The moving half of a telescopic robot boom slides 330 mm inside a square tube of 54 mm bore and carries the wrist. Positions count back from the wrist's face. Fully out, a plastic guide 10 mm long in the outer tube's mouth bears at 405 mm, where the overhanging load bends the part with 130 N m; a plastic slider on its rear end is the second support. Fully in, there are 572 mm of room behind the wrist's face, up to the actuator's cable gland, which stands 5 mm into the bore from above. An actuator 34 mm thick lies inside, and its 8 mm cross pin sits at 28 mm. A plug from the wrist enters the front by 44 mm. Rain and grit reach the sliding faces. 60 a year.

A 50 mm square tube with 3 mm walls leaves 44 mm inside for the actuator and 2 mm all round in the outer tube. With its rounded corners the section modulus is about 8,000 mm³, so 130 N m gives 16 MPa. Strength is ample; the size serves stiffness and a stock profile in 6063.

Length decides the guide's load. At 548 mm, with a 12 mm slider behind it, the two supports stay 149 mm apart at full stroke, and 130 N m makes a pair of 870 N forces. Fully in, 12 mm remain free between the slider and the cable gland.

The tube is sawn and drilled in a jig. The actuator's pin passes through the side walls, where bending is least. Countersunk holes above and below take M4 screws into the wrist's plug and M3 screws into the slider, so no head stands out on a sliding face. Hard anodising keeps grit from scoring the aluminium.

The model, in CadQuery:

```python
"""Inner tube. z runs forward along the boom from its elbow axis, and the wrist's face lies at z = 640; y is up."""

import cadquery as cq

CLEAR = {3: 3.4, 4: 4.5, 5: 5.5, 6: 6.6, 8: 9, 10: 11}  # ISO 273 medium
INNER = 50
TUBE_WALL = 3
INNER_R = 4
INNER_L = 548
HEAD_PIN_S = 612
BOX_REAR = 640


def square(size, r, z=0):
    """A square bar of the tube's length with rounded long edges."""
    return cq.Workplane("XY", origin=(0, 0, z)).rect(size, size).extrude(INNER_L).edges("|Z").fillet(r)


def countersink(body, s, spots, m, depth):
    """For ISO 10642."""
    side = cq.Workplane(cq.Plane((0, s * INNER / 2, 0), (1, 0, 0), (0, s, 0)))
    return (
        body.copyWorkplane(side)
        .pushPoints([(x, -s * z) for x, z in spots])
        .cskHole(CLEAR[m], 2.24 * m, 90, depth)
    )


INNER_FROM = BOX_REAR - INNER_L
SLIDER_SCREWS = [(x, INNER_FROM + 12) for x in (-17, 17)]
HEAD_SCREWS = [(0, BOX_REAR - 10)]

tube = square(INNER, INNER_R, INNER_FROM).cut(square(INNER - 2 * TUBE_WALL, INNER_R - TUBE_WALL, INNER_FROM))
for s in (1, -1):
    tube = countersink(tube, s, HEAD_SCREWS, 4, TUBE_WALL)
    tube = countersink(tube, s, SLIDER_SCREWS, 3, TUBE_WALL)
tube = (
    tube.copyWorkplane(cq.Workplane("YZ", origin=(INNER / 2, 0, 0)))
    .pushPoints([(0, HEAD_PIN_S)])
    .hole(8.1)
)

result = tube
```
